Needed: the rod that props up the table's hip section, 300 a year. A nut on a hand-turned screw pushes its lower end, and its upper end lifts the section.

Both ends get a bought rod end with a 24 mm ball, bored 12 mm, and a male M12 thread. Measured from the ball's centre, the thread runs from 22 to 54 mm. A lock nut 6 mm thick goes on each. The two ball centres must be 150 mm apart, with a little adjustment at assembly to set the section level.

The worst load is 4.1 kN of compression, when a heavy patient sits on the section's edge. The rod is in reach of hands and cleaning fluid under the table.

Ball joints at both ends mean that the link sees only push and pull, so a plain round bar is enough. I use 20 mm S355 bar, 78 mm long, sawn and tapped M12 at each end. The saw leaves the rims sharp where hands reach, so both outer rims get a 0.5 mm chamfer before plating. The 19 mm face that remains still seats the lock nut, 18 mm across flats.

At 150 mm between balls, each end face lies 36 mm from its ball. That leaves 18 mm of rod-end thread inside the bar and room for the lock nut outside it. The threads are 22 mm deep, so each rod end can still go 4 mm further in. Turning one by half turns sets the section level before it is pinned.

Over the thread, the ring of steel left is 201 mm², so 4.1 kN gives 20 MPa. The wall there is 4 mm. At the chamfered end faces it is 3.5 mm, and the ring of 170 mm² sees at most 24 MPa.

Zinc plating, 8 µm thick, protects the bar and stays thin enough for the threads, which paint would clog.

The model, in OpenSCAD:

```openscad
// Tilt link.

$fn = 96;

TILT_LINK = 150;
ROD_END_NECK = 36;

start = ROD_END_NECK;
end = TILT_LINK - ROD_END_NECK;

// A blind thread over its tap drill.
d = 12;
tap_drill = 10.2;
depth = 22;

rod_d = 20;
chamfer = 0.5;
eps = 0.01;

module rod() {
    length = end - start;
    r = rod_d / 2;
    // Hands reach the sawn rims.
    rotate_extrude()
        polygon([
            [0, 0],
            [r - chamfer, 0],
            [r, chamfer],
            [r, length - chamfer],
            [r - chamfer, length],
            [0, length]
        ]);
}

// Opens at z = 0 and runs up.
module threaded_hole() {
    translate([0, 0, -eps]) {
        cylinder(d = d, h = depth + eps);
        cylinder(d = tap_drill, h = depth + 6 + eps);
    }
}

difference() {
    translate([0, 0, start]) rod();
    translate([0, 0, start]) threaded_hole();
    translate([0, 0, end]) mirror([0, 0, 1]) threaded_hole();
}
```
